Grippers up to 10 kg bolt to this last piece of a robot arm, which also houses a small circuit board. Its back face, the datum, meets a Ø90 joint that has a Ø66.85 pilot, 3 mm long, and takes twelve M3 screws (2.5 kN each) and a Ø3 dowel at thirteen even places on a Ø75 circle. The tool face lies 30.5 mm away and follows ISO 9409-1-50-4-M6: four M6 on Ø50, a Ø6 pin hole opposite the dowel, a Ø31.5 recess and a Ø63 spigot. The Ø60 board has its underside at 17 mm, on 2 mm spacers with two M2.5 screws on Ø52. An M8 panel connector, 11.5 mm across its corners, points sideways at 11.5 mm depth, in line with the pin hole. A braked stop twists the piece with 135 Nm. Splashes occur; 2,000 a year.

Two bolted faces and a room for electronics must share 30.5 mm of length. The piece is turned from 6061-T6 bar, so that spigot, recess and pilot bore run true to each other, then milled and anodised.

The room is Ø67, the same as the pilot bore, and 19 mm deep, which suits the board on its spacers. That leaves 11.5 mm of metal under the M6 holes. With 8 mm of thread and the drill's point they end about 1 mm short of the room, so no splash gets in through them.

Friction at the back face holds 12 × 2500 × 0.15 × 0.0375 = 169 Nm, more than the 135 Nm stop.

The connector needs a flat seat. A notch is milled into the Ø89.6 side, 39 mm from the axis, with 12 mm of flat between its rounded corners. The wall behind it is 5.5 mm, enough for the M8 thread. A fine groove runs round the outside.

CAD program (CadQuery, mm):

```python
"""Tool flange. The back face is at z = 0 and the tool face at z = -30.5; the dowel is on +x, the connector on -x."""

import math
import cadquery as cq

TOOL_REACH = 92.2
PRESS = 0.02
LEAD_IN, BREAK = 0.5, 0.3
PITCH = {2: 0.4, 2.5: 0.45, 3: 0.5, 4: 0.7, 5: 0.8, 6: 1, 8: 1, 20: 1.5}
DOWEL_LENGTH = {3: 8, 4: 10, 5: 10}
DRILL_POINT = 140
FACE_SCREWS, FACE_CIRCLE, FACE_THREAD = 12, 75, 3
FACE_PILOT, FACE_RING, FACE_DOWEL = 67, 6, 3  # a bolted face between two modules; ring: its thickness
SMALL_RADIUS, SMALL_AXIS = 45, 61.7
TOOL_LENGTH = TOOL_REACH - SMALL_AXIS
TOOL_SPIGOT_D, TOOL_SPIGOT, TOOL_RECESS_D, TOOL_RECESS, TOOL_CHAMFER = 63, 6.5, 31.5, 6, 3
TOOL_CIRCLE, TOOL_THREAD, TOOL_THREAD_DEPTH, TOOL_PIN_D, TOOL_PIN_DEPTH = 50, 6, 8, 6, 6.5
TOOL_NOTCH_WIDTH, TOOL_NOTCH_R, TOOL_NOTCH_BACK, TOOL_NOTCH_ROUND, TOOL_SOCKET_AT, TOOL_SOCKET_THREAD = 16, 39, 4, 4, 11.5, 8
TOOL_SEAM_AT, TOOL_SEAM, TOOL_SEAM_DEPTH = 5, 0.5, 0.4  # the fine seam round the flange
TOOL_FLOOR = 19
TOOL_BOARD_THREAD = 5.5
TOOL_BOARD_R = 30
TOOL_BOARD_SCREWS, TOOL_BOARD_CIRCLE, TOOL_BOARD_SCREW_D = 2, 52, 2.5


def tan(degrees):
    return math.tan(math.radians(degrees))


def revolved(corners):
    """The half section (radius, z), revolved about z."""
    return cq.Workplane("XZ").polyline(corners).close().revolve(360, (0, 0, 0), (0, 1, 0))


def drill_depth(d, depth):
    """A tap drill goes on past the thread."""
    return depth + 1.6 * PITCH[d]


def stepped_hole(d, depth, drill_r, floor):
    tip = floor + drill_r / tan(DRILL_POINT / 2)
    return revolved([(0, 0), (d / 2, 0), (d / 2, -depth), (drill_r, -depth), (drill_r, -floor), (0, -tip)]).val()


def tapped_hole(d, depth):
    return stepped_hole(d, depth, (d - PITCH[d]) / 2, drill_depth(d, depth))


def reamed_hole(d, depth):
    return stepped_hole(d, depth, d / 2 - 0.1, depth + 0.6)


def holes_at(places, hole):
    return places.eachpoint(lambda place: hole.moved(place), useLocalCoordinates=True)


def tool_flange_corners():
    face, shoulder, room_r = -TOOL_LENGTH, TOOL_SPIGOT - TOOL_LENGTH, FACE_PILOT / 2
    recess_r, spigot_r, outer_r = TOOL_RECESS_D / 2, TOOL_SPIGOT_D / 2, SMALL_RADIUS - 0.2
    return [
        (0, face + TOOL_RECESS),
        (recess_r, face + TOOL_RECESS),
        (recess_r, face + LEAD_IN),
        (recess_r + LEAD_IN, face),
        (spigot_r - LEAD_IN, face),
        (spigot_r, face + LEAD_IN),
        (spigot_r, shoulder),
        (outer_r - TOOL_CHAMFER, shoulder),
        (outer_r, shoulder + TOOL_CHAMFER),
        (outer_r, -TOOL_SEAM_AT - TOOL_SEAM),
        (outer_r - TOOL_SEAM_DEPTH, -TOOL_SEAM_AT - TOOL_SEAM),
        (outer_r - TOOL_SEAM_DEPTH, -TOOL_SEAM_AT),
        (outer_r, -TOOL_SEAM_AT),
        (outer_r, -BREAK),
        (outer_r - BREAK, 0),
        (room_r + LEAD_IN, 0),
        (room_r, -LEAD_IN),
        (room_r, -TOOL_FLOOR),
        (0, -TOOL_FLOOR),
    ]


def tool_notch():
    return (
        cq.Workplane("XY", origin=(-TOOL_NOTCH_R - TOOL_NOTCH_WIDTH / 2, 0, -TOOL_NOTCH_BACK))
        .rect(TOOL_NOTCH_WIDTH, TOOL_NOTCH_WIDTH + TOOL_NOTCH_ROUND)
        .extrude(-TOOL_LENGTH)
        .edges("|Z")
        .fillet(TOOL_NOTCH_ROUND)
    )


def make_tool_flange():
    part = revolved(tool_flange_corners())

    # the dowel has the first of the even places, on +x, so that a flange goes on one way only, and the screws the others
    step = 360 / (FACE_SCREWS + 1)
    back = cq.Workplane("XY")
    part = part.cut(holes_at(
        back.polarArray(FACE_CIRCLE / 2, step, step, FACE_SCREWS, fill=False),
        tapped_hole(FACE_THREAD, FACE_RING + 2 * PITCH[FACE_THREAD])))
    part = part.cut(holes_at(
        back.pushPoints([(FACE_CIRCLE / 2, 0)]),
        reamed_hole(FACE_DOWEL - PRESS, DOWEL_LENGTH[FACE_DOWEL] / 2)))

    floor = cq.Workplane("XY", origin=(0, 0, -TOOL_FLOOR))
    part = part.cut(holes_at(
        floor.polarArray(TOOL_BOARD_CIRCLE / 2, 90, 360, TOOL_BOARD_SCREWS),
        tapped_hole(TOOL_BOARD_SCREW_D, TOOL_BOARD_THREAD)))

    tool_face = cq.Workplane(cq.Plane(origin=(0, 0, -TOOL_LENGTH), xDir=(1, 0, 0), normal=(0, 0, -1)))
    part = part.cut(holes_at(
        tool_face.polarArray(TOOL_CIRCLE / 2, 45, 360, 4),
        tapped_hole(TOOL_THREAD, TOOL_THREAD_DEPTH)))
    part = part.cut(holes_at(
        tool_face.pushPoints([(-TOOL_CIRCLE / 2, 0)]),
        reamed_hole(TOOL_PIN_D, TOOL_PIN_DEPTH)))

    socket = (
        cq.Workplane("YZ", origin=(-TOOL_NOTCH_R, 0, -TOOL_SOCKET_AT))
        .circle(TOOL_SOCKET_THREAD / 2)
        .extrude(TOOL_NOTCH_R - TOOL_BOARD_R)
    )
    return part.cut(tool_notch()).cut(socket)


result = make_tool_flange()
```
